Datum: the point midway between a carrying handle's two feet, on the underside of a boat's foredeck.
- The part backs up the deck, 2.8 mm thick ABS, so that the handle cannot tear out.
- The feet pass through the deck 60 mm to each side of the datum. Each ends in a 10 mm spigot, level with the deck's underside, and takes an M5 cap screw from below.
- The handle is pulled with 270 N, up or forward, 35 mm above the deck.
- The flat underside ends about 70 mm ahead of the datum at the centreline, and 40 mm at its front corners. It is about 105 mm wide to each side at those corners, and 150 mm at 80 mm aft, and runs on aft.
- A round hollow in the deck is centred 66 mm aft; its blended edge reaches about 51 mm from that centre.
- Damp air, some fresh water.
- Yearly need: 150.

The thin deck has to feel the pull over a wide area, so the plate fills most of the flat underside round the feet. It is 104 mm long and widens aft to 271 mm, close to the stiff edges where the deck turns down. Its area is about 20,000 mm², so 270 N upward averages 0.0135 MPa on the plastic.

I laser-cut it from 3 mm 5052 aluminium, which resists fresh water and needs no tool. It is glued to the deck.

An arc of 54 mm radius clears the hollow's edge by about 3 mm, and still leaves a 46 mm web between the two sides at the centreline. The corners have 12 mm radii.

The screw holes are plain, 5.5 mm. Each spigot stands on the plate round its hole, so the screw clamps metal on metal and the ABS cannot creep under it.

CAD program (CadQuery, mm):

```python
"""Handle plate. x runs aft; the top, at z = 3, lies against the deck, so the datum is at (0, 0, 3)."""

import cadquery as cq

SIDES = (-1, 1)  # port, starboard
CLEAR = {3: 3.4, 4: 4.5, 5: 5.5}  # clearance holes for metric screws
BOSS_X = 156
BOSS_D = 76
HANDLE_X = 90
HANDLE_SPAN = 120
HANDLE_PLATE, HANDLE_PLATE_T = [(-34, 102), (70, 141)], 3  # x y from the handle: it reaches out to the deck's knuckles

plate = (
    cq.Workplane("XY")
    .polyline([(x, -y) for x, y in HANDLE_PLATE] + HANDLE_PLATE[::-1])
    .close()
    .extrude(HANDLE_PLATE_T)
    .faces(">Z")
    .workplane(origin=(0, 0, 0))
    .center(BOSS_X - HANDLE_X, 0)  # clear of the hollow's blended edge
    .circle(BOSS_D / 2 + 16)
    .cutThruAll()
    .edges("|Z")
    .fillet(12)
    .faces(">Z")
    .workplane(origin=(0, 0, 0))
    .pushPoints([(0, side * HANDLE_SPAN / 2) for side in SIDES])
    .hole(CLEAR[5])
)

result = plate
```
